Three fixed legs and one adjustable foot carry the frame of a benchtop shaker. Design the fixed leg. Heights are measured from the bench.

- Above it lies a side tube of the frame: mild steel box section, 50 mm wide, 3 mm wall, edges rounded to 5 mm, underside at 90 mm.
- A cross tube of the frame butts against the side tube's inner face, its underside also at 90 mm. It runs past 40 mm of the leg's width.
- Below it lies a mild steel foot plate, 76 x 76 mm, top face at 5 mm, with a 10 mm hole in its middle.
- The loaded machine weighs 164 kg. Until the adjustable foot is set, it may rock on two opposite corners, which puts 804 N on one leg.
- Shaking pushes the machine sideways with up to 110 N, day and night.
- Spilled water and ethanol may run down it.
- Yearly need: 2,400.

Height and loads are small here, so the neighbours decide the section. The leg is S235 box section, 50 x 50 x 3 mm, sawn square at both ends to the 85 mm between foot plate and side tube. It is welded to both and powder coated with the frame.

At 50 mm wide, two of its walls stand straight under the side tube's walls, so the weight passes from wall to wall through the weld and does not bend the tube's underside. The tube's rounded edges leave a gap over these two walls, from 0.4 mm at their inner face to 5 mm at their outer face, and the weld must fill it. Over the inner wall the cross tube's end closes off 40 mm of this gap, so there the weld between the two tubes fills it from below and is ground flush before the leg goes on. The foot plate projects 13 mm all round, which leaves room for a weld.

Stress is no concern: 804 N on about 546 mm² is 1.5 MPa. Even if one leg took the whole sideways push, 110 N x 90 mm from bench to side tube on 7,900 mm³ would add only 1.3 MPa.

The leg needs no hole of its own, because the one in the foot plate vents it during welding and in the oven.

The model, in OpenSCAD:

```openscad
// Leg. z = 0 is its top end, 90 mm above the bench.

$fn = 96;

frame_top = 130;
tube_w = 50;
tube_h = 40;
tube_wall = 3;
tube_r = 5;
tube_z = frame_top - tube_h;
foot_t = 5;
length = tube_z - foot_t;
eps = 0.01;

module rounded_rectangle(w, h, radius) {
    offset(r = radius)
        square([w - 2 * radius, h - 2 * radius], center = true);
}

module tube(w, h, wall, radius, span) {
    difference() {
        translate([0, 0, span[0]])
            linear_extrude(height = span[1] - span[0])
                rounded_rectangle(w, h, radius);
        translate([0, 0, span[0] - eps])
            linear_extrude(height = span[1] - span[0] + 2 * eps)
                rounded_rectangle(w - 2 * wall, h - 2 * wall, radius - wall);
    }
}

tube(tube_w, tube_w, tube_wall, tube_r, [-length, 0]);
```
